One finger on a button must draw in both latch pins of a server's front cover by 5 mm, and this piece joins them; 20,000 a year. Take x from the lock's axis toward the cover's end, y up, and z forward from the pins' plane. The 3.5 mm pins lie at y ±33, their 8 mm knurls ending at collars seated at x 32.2, each with a rear flat 2 mm off its axis to be kept facing back. Behind them 7 mm springs, 18.2 long, bear on fixed posts, at most 3.7 x 7.1 mm, ending at x 6. The button's 6 mm D-shaped stem comes at x 25 down to z 1.2, with a 2.9 mm screw from behind. Greased rails lie at z 4, a plate at z −4 with a 12 mm square window at x 15.2, a ceiling at z 7.5, and 5.8 mm bosses at x 28.5, y ±21. When locked, a cam reaching x 15 at z −7.5 to −6 must stop a 100 N push.

Acetal runs easily on greased rails, and injection moulding gives the yoke, pockets and socket in one piece. The tool parts on the pins' plane, and one slide forms both bores.

- **Arms:** each surrounds its spring and post in a pocket 7.6 mm wide and reaches back to the lock's axis. They are 7.6 mm thick, 0.2 mm clear of rail and plate, so the yoke stays square.
- **Bores:** 3.48 mm, gripping the whole 8 mm knurl. A lip behind each one meets the collar's flat and stops the pin turning.
- **Socket:** D-shaped, 0.1 mm over the stem, so the button fits one way only. A rib backs it.
- **Lug:** it passes through the window and stands 0.2 mm from the cam. It is a channel, 5 x 10 mm, with a 2.6 mm front wall. At its root 100 N x 5.6 mm gives about 33 MPa, half of acetal's yield.

The model, in FreeCAD:

```python
"""Slider.

Drawn with x from the lug's face, 15.2 mm from the lock's axis toward the cover's end, and z from the pins' plane.
The constants for places, such as LOCK_X and PIN_Z, count x from the front cover's middle and z from its back rim.
"""

import FreeCAD as App
import Part
from FreeCAD import Vector
from math import radians, tan

LENGTH = 431.6
WALL, RIB, RIB_TIP, ROOT_R = 2, 1.2, 0.9, 0.5
DRAFT = 1.5
RIB_DRAFT = 0.5
PLAY = 0.2  # between moulded faces that slide
WELL_Z = 24
FLOOR_T = 2.5
PIN_D = 3.5
PIN_PITCH = 66
PIN_Z = 14
COLLAR_T = 1.2
COLLAR_FLAT = 2
KNURL_L = 8
BARREL_D = 7.5
PIN_BORE = PIN_D - 0.02  # press fit: the knurl's crests rise to about 3.7 and bite, but are drawn plain
END_X = LENGTH / 2 - PIN_Z * tan(radians(DRAFT))  # the end wall's outside, at the pins
STOP_X = END_X - WALL - 0.05  # a latch pin's collar at rest
LOCK_X = 180
LOCK_L = 16
CAM_T = 1.52
CAM_REACH = 15
CAM_Z, CAM_GAP = WELL_Z - LOCK_L - CAM_T, 0.2  # the gap is the locked slider's free travel
BUTTON_X = 205
STEM = 6
WEB_T, LUG_W, LUG_L, SLIDER_RIB, SKID_Y, ARM_WALL = 2.4, 10, 5, 1.5, 12, 1.8
WEB_Z = PIN_Z + WEB_T / 2
SLIDER_X0, SLIDER_X1 = LOCK_X + CAM_REACH + CAM_GAP, STOP_X - COLLAR_T
BARREL_X = SLIDER_X1 - KNURL_L
SPRING_X, POST_L, POCKET_W = 186, 4, 7.6  # each spring lies in a pocket of the slider, against a post of the shell
SPRING_L = BARREL_X - SPRING_X
COVER_Z = 10  # front of the plate behind the slider
RAIL_Z = 2 * PIN_Z - COVER_Z  # the slider's arms run between these rails and the plate
BOSS_D = 5.8
BOSS_XS = (SPRING_X - RIB_TIP / 2, 208.5)
BOSS_Y = 21
SCREW_HOLE = 3.3
SCREW_SEAT = 6.2
SCREW_SINK = 1
PIN_YS = (PIN_PITCH / 2, -PIN_PITCH / 2)
X_AXIS, Z_AXIS = Vector(1, 0, 0), Vector(0, 0, 1)


def rect(center, length, width):
    x, y = length / 2, width / 2
    corners = [(x, y), (-x, y), (-x, -y), (x, -y), (x, y)]
    return Part.makePolygon([center + Vector(cx, cy, 0) for cx, cy in corners])


def rounded_rect(center, length, width, rear_r, front_r):
    """A rectangle with corners of rear_r toward -x and front_r toward +x."""
    arcs = []
    for sx, sy, r, angle in ((1, 1, front_r, 0), (-1, 1, rear_r, 90), (-1, -1, rear_r, 180), (1, -1, front_r, 270)):
        middle = center + Vector(sx * (length / 2 - r), sy * (width / 2 - r), 0)
        arcs.append(Part.makeCircle(r, middle, Z_AXIS, angle, angle + 90))
    edges = []
    for arc, following in zip(arcs, arcs[1:] + arcs[:1]):
        side = Part.makeLine(arc.valueAt(arc.LastParameter), following.valueAt(following.FirstParameter))
        edges += [arc, side]
    return Part.Wire(edges)


def drafted(center, length, width, height, draft, rear_r=0, front_r=None):
    """A block on center that narrows with its draft; a negative height runs downwards."""
    inset = abs(height) * tan(radians(draft))
    tip = center + Vector(0, 0, height)
    tip_l, tip_w = length - 2 * inset, width - 2 * inset
    if rear_r == 0:
        wires = [rect(center, length, width), rect(tip, tip_l, tip_w)]
    else:
        if front_r is None:
            front_r = rear_r
        wires = [
            rounded_rect(center, length, width, rear_r, front_r),
            rounded_rect(tip, tip_l, tip_w, rear_r - inset, front_r - inset),
        ]
    return Part.makeLoft(wires, True, True)


def drafted_stem(center, size, height):
    """A D, so that the button goes into its socket one way only."""
    return drafted(center, size, size, height, RIB_DRAFT, 2 * ROOT_R, size / 2 - ROOT_R)


# A yoke at the pins' level, with two spring pockets, a socket for the button and a lug for the cam
span, socket = SLIDER_X1 - SLIDER_X0, BUTTON_X - SLIDER_X0
runner_h, skid_h, lug_h = WELL_Z - FLOOR_T - PLAY - WEB_Z, WEB_Z - WEB_T - COVER_Z - PLAY, WEB_Z - WEB_T - CAM_Z + 0.5
pocket_l, pocket_x = SPRING_L + POST_L + 2 * PLAY, BARREL_X - SLIDER_X0
arm_h = RAIL_Z - PIN_Z - PLAY

# arms round the springs
arms = []
for y in PIN_YS:
    center = Vector(pocket_x - pocket_l / 2, y, 0)
    pocket = drafted(center, pocket_l, POCKET_W, arm_h, -RIB_DRAFT, ROOT_R)
    arm = drafted(
        center, pocket_l + 2 * ARM_WALL, POCKET_W + 2 * ARM_WALL, arm_h, RIB_DRAFT, ARM_WALL
    ).cut(pocket)
    arms.append(arm.fuse(arm.mirror(Vector(0, 0, 0), Z_AXIS)))

boss_room = []  # room for the plate's bosses
boss_x, room_r = BOSS_XS[1] - SLIDER_X0, BOSS_D / 2 + 0.7
for y in (BOSS_Y, -BOSS_Y):
    arc = Part.makeCircle(room_r, Vector(boss_x, y, -WEB_T / 2), Z_AXIS, 90, 270)
    sides = Part.makePolygon([
        Vector(boss_x, y - room_r, -WEB_T / 2),
        Vector(span + 1, y - room_r, -WEB_T / 2),
        Vector(span + 1, y + room_r, -WEB_T / 2),
        Vector(boss_x, y + room_r, -WEB_T / 2),
    ])
    boss_room.append(Part.Face(Part.Wire([arc] + sides.Edges)).extrude(Vector(0, 0, WEB_T)))

web_w = PIN_PITCH - POCKET_W - ARM_WALL
web = Part.makeBox(span, web_w, WEB_T, Vector(0, -web_w / 2, -WEB_T / 2))
web = web.makeFillet(1, [e for e in web.Edges if e.BoundBox.XMax < 0.01 and e.BoundBox.ZLength > WEB_T / 2])
web = web.fuse(
    Part.makeBox(KNURL_L - 1, PIN_PITCH, WEB_T, Vector(span - KNURL_L + 1, -PIN_PITCH / 2, -WEB_T / 2))
).cut(boss_room)

# barrels for the pins
barrels = [
    Part.makeCylinder(BARREL_D / 2, KNURL_L - 1, Vector(span - KNURL_L + 1, y, 0), X_AXIS) for y in PIN_YS
]
bores = [
    Part.makeCylinder(PIN_BORE / 2, KNURL_L + 1, Vector(span - KNURL_L - 1, y, 0), X_AXIS) for y in PIN_YS
]

# lips under the collars' flats
lips = [
    Part.makeBox(COLLAR_T - PLAY, PIN_D, RIB, Vector(span, y - PIN_D / 2, -COLLAR_FLAT - 0.1 - RIB))
    for y in PIN_YS
]

# runner under the ceiling
runner = drafted(
    Vector(span / 2, 0, WEB_T / 2), span, STEM + 2 * SLIDER_RIB + PLAY, runner_h, RIB_DRAFT, 1
)
runner_top = WEB_T / 2 + runner_h
stem_socket = drafted_stem(Vector(socket, 0, runner_top), STEM + 0.1, -runner_h)
recess_l, recess_y = socket - STEM / 2 - 2 * SLIDER_RIB, (STEM + SLIDER_RIB) / 4
recesses = [  # a rib backs the socket
    drafted(
        Vector(SLIDER_RIB + recess_l / 2, y, runner_top),
        recess_l, (STEM - SLIDER_RIB) / 2, -runner_h, RIB_DRAFT, ROOT_R,
    )
    for y in (recess_y, -recess_y)
]
end_recess = drafted(
    Vector(span, 0, runner_top),
    2 * (span - socket - SLIDER_RIB) - STEM, STEM + 0.1, -runner_h, RIB_DRAFT, 1,
)
runner = runner.cut([stem_socket, end_recess] + recesses)

# lug that meets the cam
lug_hollow = drafted(
    Vector(2 * LUG_L - WEB_T, 0, -WEB_T / 2), 2 * LUG_L, LUG_W - 2 * SLIDER_RIB, -lug_h, -RIB_DRAFT, 0.5
)
lug = drafted(Vector(LUG_L / 2, 0, -WEB_T / 2), LUG_L, LUG_W, -lug_h, RIB_DRAFT).cut(lug_hollow)

# skids on the plate
skids = [
    drafted(Vector(span / 2, y, -WEB_T / 2), span, SLIDER_RIB, -skid_h, RIB_DRAFT) for y in (SKID_Y, -SKID_Y)
]

screw_hole = Part.makeCylinder(SCREW_HOLE / 2, WEB_T, Vector(socket, 0, -WEB_T / 2))
screw_seat = Part.makeCylinder(SCREW_SEAT / 2, SCREW_SINK, Vector(socket, 0, -WEB_T / 2))

slider = web.fuse(arms + barrels).cut(bores)
slider = slider.fuse(lips + [runner, lug] + skids)
slider = slider.cut([screw_hole, screw_seat]).removeSplitter()

result = slider
Part.show(result)
```
